- Two of these sit on the tail of a hydraulic valve's spool, with one compression spring between them. They bring the spool back to centre from either side and end its stroke.
- Spool tail: 6.4 mm in diameter, 29 mm between its shoulder (9 mm across) and an end washer (9 mm).
- Housing room: 19 mm in diameter and 29 mm long. The openings in its end faces are up to 12.8 mm wide, and a 6 mm drain slot leads outward from one.
- Spring: 17 mm outside, 12.6 mm inside, 126 N centred and 169 N at full stroke.
- Stroke: 3.5 mm each way, and it must end here, not in the spring.
- Worst load: 150 N on a lever of 157 to 11 mm puts 2.1 kN on the stop.
- Runs in oil.
- 2,400 a year.

Each collar is a flanged sleeve, and the two sleeves meet when the spool has moved 3.5 mm. That fixes their length: (29 − 3.5) / 2 = 12.75 mm each. The same piece serves both ends, and no separate stop is needed.

The 18 mm flange, 1.5 mm thick, seats the whole 17 mm spring and rests on the housing outside its 12.8 mm opening, with 0.5 mm of clearance all round in the room. The 12 mm sleeve guides the spring from inside with 0.3 mm to spare. The 6.5 mm bore slides on the tail.

When somebody leans on the lever, 2.1 kN passes through the sleeves' end faces. After their chamfers these have 53 mm², so they see 40 MPa. The 9 mm shoulder presses on the flange with about 70 MPa. Free-cutting steel 11SMnPb30 takes that unhardened and turns quickly from bar. The flange is faced in a second chucking.

The model, in FreeCAD:

```python
"""Spring collar. The two collars meet at the end of the spool's stroke."""

import FreeCAD as App
import Part
from FreeCAD import Vector

SPOOL_STROKE = 3.5
SPOOL_TAIL = 29
SPRING_ROOM_D = 19
COLLAR_SLEEVE_R = 6
COLLAR_RIM = 1.5

COLLAR_L = (SPOOL_TAIL - SPOOL_STROKE) / 2
COLLAR_BORE = 6.5  # diameter, right through

edge = 0.5  # chamfer at the sleeve's end
lead = 0.4  # 45 degree lead-in at the bore's mouth

r = SPRING_ROOM_D / 2 - 0.5
bore_r = COLLAR_BORE / 2

# Half section as (r, z), revolved about Z
points = [
    (bore_r, 0),
    (r, 0),
    (r, COLLAR_RIM),
    (COLLAR_SLEEVE_R, COLLAR_RIM),
    (COLLAR_SLEEVE_R, COLLAR_L - edge),
    (COLLAR_SLEEVE_R - edge, COLLAR_L),
    (bore_r + lead, COLLAR_L),
    (bore_r, COLLAR_L - lead),
]
outline = Part.makePolygon([Vector(x, 0, z) for x, z in points + points[:1]])
section = Part.Face(outline)

result = section.revolve(Vector(0, 0, 0), Vector(0, 0, 1), 360)
Part.show(result)
```
